This is the right wall of a quadcopter's camera cage, 2,000 a year; through three soft dampers it bears half of a 32 g video unit, and it takes the knocks on the nose. Coordinates in mm are x forward and z up from the floor under the craft's middle, and w outward from the centreline. Damper necks, 2.8 thick and 2 long, cross it at (55, 46) and (52.7, 26.6) with their balls inside w 12.5; a third stands at x 92.4, w 12.4, its ball on z 20.2. M2 screws join it to the deck (z 32) at x 38.2, w 17.8, the nose (z 17) at x 83, w 12.4, a cross bar (99.1, 21.7), canopy (73.7, 49.2), antenna holder (47, 46.7; peg at 64.5, 44) and rear bridge (x 29.5, z 47.7, w 12.1). The camera's pivot screw (85, 28.5) and tilt screw, 16 above it and swinging 35° rearward about it, need a key from outside.

Threads, damper seats and feet face several ways on one thin wall that must survive crashes. I mill it from 6061-T6, which holds M2 threads directly, so no inserts are needed.

The wall is 2.5 mm thick, from w 12.5 to 15. At the cross dampers it is counterbored to the 2 mm that their necks need, and the holes flare inside so that the soft heads pull through. Inside, a lug at the front holds the upright damper and gives the nose screw 2.5 mm of thread. A second lug takes the bridge screw. A 2.7 mm thick foot reaches out to take the deck screw.

Two large front windows clear the camera's pivot screw and the tilt screw's whole arc and let the key in. They also save weight. A 3 mm side bulge, four slanted louvre slots and a 0.7 mm chamfer along the top and front complete the outside.

The model, in CadQuery:

```python
"""Right cheek, drawn in side view: x is forward, y is the brief's z (up from the floor) and z is its w (outward from the centreline)."""

from math import atan2, degrees, dist, radians, sin, tan
import cadquery as cq

PLATE_Z, PLATE_T = 28.5, 3.5
DECK_Z = PLATE_Z + PLATE_T
M2 = 2
M2_CLEAR = 2.2
M2_TAP = 1.6
DRILL_POINT = M2_TAP / 2 * tan(radians(20))
RING_TOP = 17
CAGE_SCREW, NOSE_FOOT = (38.2, 17.8), (83, 12.4)
CHEEK_IN, CHEEK_OUT, LUG_IN, BULGE_OUT, WING_OUT, FOOT_OUT = 12.5, 15, 9.5, 18, 17.5, 20.4
CHEEK_TOP = [(68, 52.7), (94.5, 49.8)]
CHEEK = [(102.6, 24), (100, 18.2), (90, 18.2), (88.8, RING_TOP), (49.5, RING_TOP), (47, 19), (43, 29), (43, DECK_Z), (33, DECK_Z), (33, 38.5), (29.5, 42.5), (29.5, 51), (32.5, 52), (37, 52), (42, 49.5), (45, 49.5), (46, 51.5), (59.5, 51.5), (62, 48), (67, 48)]
RAIL_TOP_Z = 20.2
CHEEK_WINDOWS = [
    [(68.8, 39.6), (79, 48.2), (88.5, 47), (91.6, 36.8)],
    [(74.3, 36.2), (92.6, 33.6), (96.3, 25), (95.8, RAIL_TOP_Z), (80, RAIL_TOP_Z)],
    [(35.3, 48.8), (38.8, 48.8), (43.4, 44.5), (42, 40.3), (37.3, 40.3)],
]
CHEEK_ROUND, CHEEK_CHAMFER = 1.1, 0.7
CHEEK_GROOVE, CHEEK_GROOVE_W, RELIEF = [(73, 39.7), (94.8, 37)], 2, 0.4
LOUVRE_X, LOUVRE_Z, LOUVRE_LEAN, LOUVRE_L, LOUVRE_H, LOUVRE_PITCH, LOUVRES = 64, 21, 20, 8.8, 2.8, 4.4, 4
BULGE_W, BULGE_Z, BULGE_TOP, FIN_L = 14.4, 21, 39.5, 12
BULGE_POCKET = [(47.6, 31.6), (54.4, 31.6), (57.4, 22.4), (51, 22.4)]
BRIGHT_FROM_X, BRIGHT_TO_Z = 80, 24.6
CAGE_FOOT_W, CAGE_FOOT_T = 5.4, 2.7
WING_X, LUG_X, LUG_DROP = (76, 88.6), (79, 95.6), 0.7
BAR_AT = (99.1, 21.7)
CANOPY_SCREW, HOLDER_FIX, HOLDER_PEG = (73.7, 49.2), (47, 46.7), (64.5, 44)
BRIDGE_X = 29.5
BRIDGE_SCREW = (12.1, 47.7)
BRIDGE_BOSS = (4.1, 5.4)
BRIDGE_THREAD_L, BRIDGE_RUN_OUT = 2.6, 0.6
DAMPERS_ACROSS, DAMPER_UPRIGHT = [(55, 46), (52.7, 26.6)], (92.4, 12.4)  # the two cross dampers by x and height, the upright one by x and distance outward
DAMPER_NECK_D = 2.8
DAMPER_NECK_L = 2
DAMPER_HEAD_D = 4.2
DAMPER_LEAD_IN = 0.4
DAMPER_SEAT = CHEEK_IN + DAMPER_NECK_L


def level(z):
    return cq.Workplane("XY", origin=(0, 0, z))


def shape(points, radius, z=0):
    """A closed outline at height z through these corners, all rounded by radius."""
    corners = [cq.Vector(*p) for p in points]
    rounds = []
    for before, corner, after in zip([corners[-1], *corners], corners, [*corners[1:], corners[0]]):
        u, v = (before - corner).normalized(), (after - corner).normalized()
        half = u.getAngle(v) / 2
        r = min(radius, 0.48 * tan(half) * min((before - corner).Length, (after - corner).Length))
        rounds.append((corner + u * (r / tan(half)), corner + (u + v).normalized() * (r / sin(half) - r), corner + v * (r / tan(half))))
    start = rounds[-1][2]
    outline = level(z).moveTo(start.x, start.y)
    for a, middle, b in rounds:
        outline = outline.lineTo(a.x, a.y).threePointArc((middle.x, middle.y), (b.x, b.y))
    return outline.close()


def turned(points):
    """A solid of revolution about z through (radius, z) corners."""
    return cq.Workplane("XZ").polyline(points).close().revolve(360, (0, 0, 0), (0, 1, 0))


def tapped_hole(thread, run_out, point=DRILL_POINT):
    """A blind M2 hole down from z = 0, with the tap drill's run-out and point."""
    drill = M2_TAP / 2
    return turned([(0, 0), (M2 / 2, 0), (M2 / 2, -thread), (drill, -thread), (drill, -thread - run_out), (0, -thread - run_out - point)])


def leaning(x, z):
    """The point at height z on the louvres' slant through x."""
    return (x - (z - LOUVRE_Z) * tan(radians(LOUVRE_LEAN)), z)


def slanted(x0, x1, z0, z1):
    return [leaning(x0, z0), leaning(x1, z0), leaning(x1, z1), leaning(x0, z1)]


def louvre_slots():
    return [slanted(LOUVRE_X, LOUVRE_X + LOUVRE_L, z, z + LOUVRE_H) for z in (LOUVRE_Z + k * LOUVRE_PITCH for k in range(LOUVRES))]


FIN_TOP = LOUVRE_Z + (LOUVRES - 1) * LOUVRE_PITCH
FIN_BOTTOM = LOUVRE_Z + LOUVRE_H
BULGE_H = BULGE_OUT - CHEEK_OUT


def cheek_chamfer():
    """The bright edge, along the top and down the front."""
    z = CHEEK_OUT - CHEEK_CHAMFER
    outline = [(BRIGHT_FROM_X - 15, CHEEK[1][1]), CHEEK[1], CHEEK[0], *CHEEK_TOP[::-1]]
    bright = level(z).polyline(box_corners(BRIGHT_FROM_X, 110, BRIGHT_TO_Z, 60)).close().extrude(CHEEK_CHAMFER)
    return bright.cut(shape(outline, CHEEK_ROUND, z).extrude(CHEEK_CHAMFER, taper=45))


def bulge():
    """The side bulge with its sloping top."""
    side = [(BULGE_Z, CHEEK_OUT), (BULGE_TOP, CHEEK_OUT), (BULGE_TOP - BULGE_H, BULGE_OUT), (BULGE_Z, BULGE_OUT)]
    return (
        level(CHEEK_OUT)
        .polyline(slanted(LOUVRE_X - BULGE_W, LOUVRE_X, BULGE_Z, BULGE_TOP))
        .close()
        .extrude(BULGE_H)
        .intersect(cq.Workplane("YZ").polyline(side).close().extrude(LOUVRE_X + BULGE_W))
    )


def fins():
    """The wedge that runs out forward from the bulge, along the louvres' slant."""
    rear, front, _, top = slanted(LOUVRE_X, LOUVRE_X + FIN_L, FIN_BOTTOM, FIN_TOP)
    wedge = cq.Wire.makePolygon([cq.Vector(*rear, CHEEK_OUT), cq.Vector(*front, CHEEK_OUT), cq.Vector(*rear, BULGE_OUT)], close=True)
    return cq.Workplane(obj=cq.Solid.extrudeLinear(wedge, [], cq.Vector(*top) - cq.Vector(*rear)))


def make_cheek_right():
    part = shape([*CHEEK_TOP, *CHEEK], CHEEK_ROUND, CHEEK_IN).extrude(CHEEK_OUT - CHEEK_IN)
    part = part.cut(cheek_chamfer())
    # side bulge with its sloping top, and the fins that run out forward
    part = part.union(bulge()).union(fins())
    for window in (*CHEEK_WINDOWS, *louvre_slots()):
        part = part.cut(shape(window, CHEEK_ROUND).extrude(FOOT_OUT))
    part = part.cut(shape(BULGE_POCKET, CHEEK_ROUND, DAMPER_SEAT).extrude(BULGE_H + 1))
    (x0, z0), (x1, z1) = CHEEK_GROOVE
    part = part.cut(
        level(CHEEK_OUT)
        .center((x0 + x1) / 2, (z0 + z1) / 2)
        .slot2D(dist(*CHEEK_GROOVE) + CHEEK_GROOVE_W, CHEEK_GROOVE_W, degrees(atan2(z1 - z0, x1 - x0)))
        .extrude(-RELIEF)
    )
    # feet
    part = part.union(cage_foot()).union(cheek_wing())
    for lug in cheek_lugs():
        part = part.union(lug)
    part = part.cut(level(0).pushPoints([BAR_AT, HOLDER_PEG]).circle(M2_CLEAR / 2).extrude(FOOT_OUT))
    part = part.cut(level(0).pushPoints([CANOPY_SCREW, HOLDER_FIX]).circle(M2 / 2).extrude(FOOT_OUT))
    for x, z in DAMPERS_ACROSS:
        part = part.cut(damper_hole().translate((x, z, 0)))
    for (x, out), top, diameter, depth in (
        (CAGE_SCREW, DECK_Z + CAGE_FOOT_T, M2_CLEAR, CAGE_FOOT_T),
        (NOSE_FOOT, RAIL_TOP_Z, M2, 4),
        (DAMPER_UPRIGHT, RAIL_TOP_Z, DAMPER_NECK_D, 4),
    ):
        part = part.cut(cq.Workplane("XZ", origin=(x, top, out)).circle(diameter / 2).extrude(depth))
    bridge_hole = tapped_hole(BRIDGE_THREAD_L, BRIDGE_RUN_OUT).rotate((0, 0, 0), (0, 1, 0), -90)
    return part.cut(bridge_hole.translate((BRIDGE_X, BRIDGE_SCREW[1], BRIDGE_SCREW[0])))


def damper_hole():
    """A cross damper's hole: lead-in on the inner face, neck, and room for the head."""
    neck, head = DAMPER_NECK_D / 2, DAMPER_HEAD_D / 2 + 0.4
    return turned([
        (0, CHEEK_IN),
        (neck + DAMPER_LEAD_IN, CHEEK_IN),
        (neck, CHEEK_IN + DAMPER_LEAD_IN),
        (neck, DAMPER_SEAT),
        (head, DAMPER_SEAT),
        (head, FOOT_OUT),
        (0, FOOT_OUT),
    ])


def box_corners(x0, x1, z0, z1):
    return [(x0, z0), (x1, z0), (x1, z1), (x0, z1)]


def cage_foot():
    corners = box_corners(CAGE_SCREW[0] - CAGE_FOOT_W / 2, CAGE_SCREW[0] + CAGE_FOOT_W / 2, DECK_Z, DECK_Z + CAGE_FOOT_T)
    return shape(corners, 0.4, CHEEK_OUT).extrude(FOOT_OUT - CHEEK_OUT)


def cheek_wing():
    x0, x1 = WING_X
    corners = [(x0, RING_TOP), (x1 - 0.6, RING_TOP), (x1 - 2, RING_TOP + 2), (x0 + 2, RING_TOP + 2)]
    return shape(corners, 0.3, CHEEK_OUT).extrude(WING_OUT - CHEEK_OUT)


def cheek_lugs():
    """On the inner face: the front foot with the damper's seat, and the boss for the bridge."""
    x0, x1 = LUG_X
    step = RAIL_TOP_Z - DAMPER_NECK_L
    front = [(x0, RING_TOP), (88.8, RING_TOP), (90, step), (x1, step), (x1, RAIL_TOP_Z), (89, RAIL_TOP_Z), (86, RAIL_TOP_Z - LUG_DROP), (x0, RAIL_TOP_Z - LUG_DROP)]
    rear = box_corners(BRIDGE_X, BRIDGE_X + BRIDGE_BOSS[0], BRIDGE_SCREW[1] - BRIDGE_BOSS[1] / 2, BRIDGE_SCREW[1] + BRIDGE_BOSS[1] / 2)
    return [shape(corners, CHEEK_ROUND, LUG_IN).extrude(CHEEK_IN - LUG_IN) for corners in (front, rear)]


result = make_cheek_right()
```
